This is the backbone of a left leg support's shin strut, 45 mm wide with a round lower end. It joins the knee to a sliding ankle bar.

Datum: y backward from the centreline, z down from the knee axis.

- Knee: two cheeks, 7.2 mm apart and 32 mm wide, reach to z = 88. Dowels of 5 mm at z = 54 and 80; M3 screws at y = ±10, z = 57 and 78. A stop block above needs the room down to z = 45, and its 5.7 mm spring rests on this part.
- Bar: 25 x 6 mm, entering from below, up to z = 109.
- Lock pin at z = 255: 7.9 mm collar, 11 mm head, 1.2 mm thick, to lie flush.
- Shell: M4 at y = ±16.5, z = 100, 122, 152, 188. Closing plate: M3 at y = ±16.5, z = 214, 267. Cover: M3 at y = ±18, z = 257 and y = 0, z = 67, 99.
- Calf belt: a 50 mm band sewn on behind the strut at z = 80, pulling 100 N.
- 90 N m at the knee axis, which grows to 110 N m at the dowels; 800 N along the bar. 300 a year.

Joint, slide and belt anchor have to stay in line under 110 N m, so they are milled from one 7075 plate in three holdings and anodised.

The top is a tongue 7.2 mm thick that spaces the cheeks. Its dowels, 26 mm apart, each carry 110 / 0.026 = 4.2 kN, or 118 MPa on a 5 x 7.2 mm bearing. The screws only clamp. The tongue starts at z = 46, clear of the block, with a shallow pocket for the spring.

Below, the body is 11.7 mm thick. The bar's channel is 25.6 x 6.4 mm and leaves 5.3 mm of metal toward the limb. The lock pin runs in an 8 mm bore there, with a 12 mm recess for its head. Pockets between the screws save weight, down to a 2 mm floor. Along the outer edge of the side pockets the strut's 6 mm rounding thins it to 0.7 mm. These pockets must be made 2.1 mm shallower, which keeps 2 mm there too and adds 5 g.

The belt's ear is 4 mm thick and part of the same piece, so it needs no fastener. The band goes through a 54 mm slot and round a 7 mm wide bar, whose edges are rounded 1.5 mm to spare the webbing.

The part in CadQuery (millimetres):

```python
"""Left shin guide. x runs toward the limb from the middle of the bar, y backward, and z up from the knee axis: the brief's depths are negative here."""

import math
import cadquery as cq

PITCH = {3: 0.5, 4: 0.7}
CLEAR = {3: 3.4}
TAP_DEPTH = {3: 7.3, 4: 9.1}
DRILL_POINT = math.tan(math.radians(31))  # depth over radius of a 118 degree point
BAR_T, BAR_W = 6, 25
BAR_PLAY = 0.4
BAR_SIDE_PLAY = 0.6
STRUT_W = 45
STRUT_FACE = 8.5
STRUT_EDGE = 6
COVER_EDGE = 7
STRUT_HALF = STRUT_W / 2
LID = -(BAR_T + BAR_PLAY) / 2  # the guide's open face
SCREW_Y, COVER_SCREW_Y, CHANNEL_R = 16.5, 18, 5
SHIN_NOSE = -288
SHIN_TOP = -46
SHIN_CHANNEL_END = -105
SHIN_SHELL_SCREWS = [(y, z) for z in (-100, -122, -152, -188) for y in (-SCREW_Y, SCREW_Y)]
SHIN_GIB_SCREWS = [(y, z) for z in (-267, -214) for y in (-SCREW_Y, SCREW_Y)]
SHIN_COVER_SCREWS = [(-COVER_SCREW_Y, -257), (COVER_SCREW_Y, -257)]
SHIN_ROOT_SCREW = (0, -99)
POCKET_FLOOR, POCKET_R = 2, 2.3  # lightening pockets
SIDE_POCKETS = [(-20, -15.2), (15.2, 20)]  # they leave the channel a wall of 2.4 for the bar's tail
SHIN_POCKETS = [(-10, 10, -245, -110)] + [(*across, *reach) for across in SIDE_POCKETS for reach in ((-252, -219), (-209, -193), (-183, -157), (-147, -127))]
SHIN_LOCK_Z = -255
SEAT_D = 8
LOCK_HEAD_X = 7
LOCK_RECESS_D = 12
CHEEK_END = -88
WASHER_T = 0.5
END_PLAY = 0.2
CHEEK_X = (BAR_T + END_PLAY) / 2 + WASHER_T
SHIN_SHIFT = -CHEEK_X - LID  # the shin guide's open face lies on the inner cheek
TONGUE_END = CHEEK_END - 0.5
DOWEL_D = 5
CHEEK_DOWELS = [(0, -54), (0, -80)]
CHEEK_SCREWS = [(y, z) for z in (-57, -78) for y in (-10, 10)]
TONGUE_SCREW = (0, -67)
SPRING_POCKET_D, TONGUE_POCKET = 6, 2
BLOCK_SPRING = {"outer": 5.7}
BELT_W = 50
ANCHOR_Z, ANCHOR_T, ANCHOR_BACK, ANCHOR_EDGE = -80, 4, 37.5, 1.5  # the ear behind the shin strut
ANCHOR_SLOT, ANCHOR_SLOT_L, ANCHOR_SLOT_R = (25, 30.5), BELT_W + 4, 2.3


def lid_plane():
    return cq.Workplane("YZ", origin=(LID, 0, 0))


def span(u0, u1, v0, v1, radius, depth):
    """A block with rounded corners, from the open face toward the limb."""
    return (
        lid_plane()
        .center((u0 + u1) / 2, (v0 + v1) / 2)
        .rect(u1 - u0, v1 - v0)
        .extrude(depth)
        .edges("|X")
        .fillet(radius)
    )


def drill_depth(size, depth):
    """Depth of the tap drill's full diameter under a blind thread."""
    return depth + 1.6 * PITCH[size]


def tapped(size, depth):
    """The room of a blind tapped hole, from x = 0 toward the limb, with the point of a 140 degree drill."""
    core, bottom = (size - PITCH[size]) / 2, drill_depth(size, depth)
    return (
        cq.Workplane("XY")
        .polyline([
            (0, 0),
            (bottom + core * math.tan(math.radians(20)), 0),
            (bottom, core),
            (depth, core),
            (depth, size / 2),
            (0, size / 2),
        ])
        .close()
        .revolve(360, (0, 0, 0), (1, 0, 0))
    )


def pocket_depth(diameter, seat, spring):
    """Of the drill's full diameter, where a spring seats on its cone at that depth."""
    return seat - (diameter - spring["outer"]) / 2 * DRILL_POINT


def spring_pocket(diameter, seat, spring):
    """The room of a drilled pocket for a spring, down from z = 0."""
    depth = pocket_depth(diameter, seat, spring)
    return (
        cq.Workplane("XZ")
        .polyline([(0, 0), (0, -depth - diameter / 2 * DRILL_POINT), (diameter / 2, -depth), (diameter / 2, 0)])
        .close()
        .revolve(360, (0, 0, 0), (0, 1, 0))
    )


def shin_strut():
    return (
        lid_plane()
        .moveTo(STRUT_HALF, SHIN_NOSE + STRUT_HALF)
        .lineTo(STRUT_HALF, SHIN_TOP)
        .lineTo(-STRUT_HALF, SHIN_TOP)
        .lineTo(-STRUT_HALF, SHIN_NOSE + STRUT_HALF)
        .threePointArc((0, SHIN_NOSE), (STRUT_HALF, SHIN_NOSE + STRUT_HALF))
        .close()
        .extrude(STRUT_FACE - LID)
        .edges("|X and >Z")
        .fillet(COVER_EDGE + 1)
        .faces(">X")
        .edges()
        .fillet(STRUT_EDGE)
    )


def anchor_ear():
    """The ear on the shin guide's back edge; it is joined to the guide above and below its slot.

    The calf belt's band is sewn round its bar, whose edges are rounded."""
    bottom = 2 * ANCHOR_Z - SHIN_TOP
    inner = BAR_W / 2 + 1
    slot_bottom, slot_top = ANCHOR_Z - ANCHOR_SLOT_L / 2, ANCHOR_Z + ANCHOR_SLOT_L / 2
    ear = (
        lid_plane()
        .polyline([
            (inner, bottom - 20),
            (STRUT_HALF, bottom - 20),
            (STRUT_HALF, bottom - 8),
            (ANCHOR_BACK, bottom),
            (ANCHOR_BACK, SHIN_TOP),
            (inner, SHIN_TOP),
        ])
        .close()
        .extrude(ANCHOR_T)
    )
    ear = ear.edges("|X and >Y and >Z").fillet(9)
    ear = (
        ear.edges("|X")
        .edges(cq.selectors.BoxSelector((LID, STRUT_HALF - 1, bottom - 9), (LID + ANCHOR_T, ANCHOR_BACK + 1, bottom + 1)))
        .fillet(8)
    )
    ear = ear.cut(span(*ANCHOR_SLOT, slot_bottom, slot_top, ANCHOR_SLOT_R, ANCHOR_T))
    ear = (
        ear.edges(cq.selectors.BoxSelector(
            (LID - 1, ANCHOR_SLOT[0] - 1, slot_bottom - 1),
            (LID + ANCHOR_T + 1, ANCHOR_SLOT[1] + 1, slot_top + 1),
        ))
        .edges("not |X")
        .fillet(ANCHOR_EDGE)
    )
    rounded = (
        cq.Workplane("XY", origin=(LID, 0, SHIN_NOSE))
        .box(ANCHOR_T, ANCHOR_BACK, -SHIN_NOSE, centered=False)
        .edges("|Z and >Y")
        .fillet(ANCHOR_EDGE)
    )
    return ear.intersect(rounded)


body = shin_strut().union(anchor_ear())

# the bar's channel, open at the nose
channel_half = (BAR_W + BAR_SIDE_PLAY) / 2
body = body.cut(span(-channel_half, channel_half, SHIN_NOSE - 2 * CHANNEL_R, SHIN_CHANNEL_END, CHANNEL_R, BAR_T + BAR_PLAY))

for pocket in SHIN_POCKETS:
    body = body.cut(span(*pocket, POCKET_R, STRUT_FACE - POCKET_FLOOR - LID))

# the lock pin's bore
body = (
    body.copyWorkplane(cq.Workplane("YZ", origin=(STRUT_FACE, 0, 0)))
    .pushPoints([(0, SHIN_LOCK_Z)])
    .cboreHole(SEAT_D, LOCK_RECESS_D, STRUT_FACE - LOCK_HEAD_X)
)

for size, spots in ((4, SHIN_SHELL_SCREWS), (3, SHIN_GIB_SCREWS + SHIN_COVER_SCREWS + [SHIN_ROOT_SCREW])):
    hole = tapped(size, TAP_DEPTH[size])
    for y, z in spots:
        body = body.cut(hole.translate((LID, y, z)))

# the tongue spaces the two cheeks
body = body.cut(
    cq.Workplane("XY", origin=(LID + 2 * CHEEK_X, 0, TONGUE_END))
    .box(STRUT_FACE, 2 * STRUT_W, -TONGUE_END, centered=(False, True, False))
)
body = body.cut(spring_pocket(SPRING_POCKET_D, TONGUE_POCKET, BLOCK_SPRING).translate((-SHIN_SHIFT, 0, SHIN_TOP)))

for diameter, spots in ((DOWEL_D, CHEEK_DOWELS), (CLEAR[3], CHEEK_SCREWS), (3, [TONGUE_SCREW])):
    body = body.cut(lid_plane().pushPoints(spots).circle(diameter / 2).extrude(STRUT_FACE - LID))

result = body
```
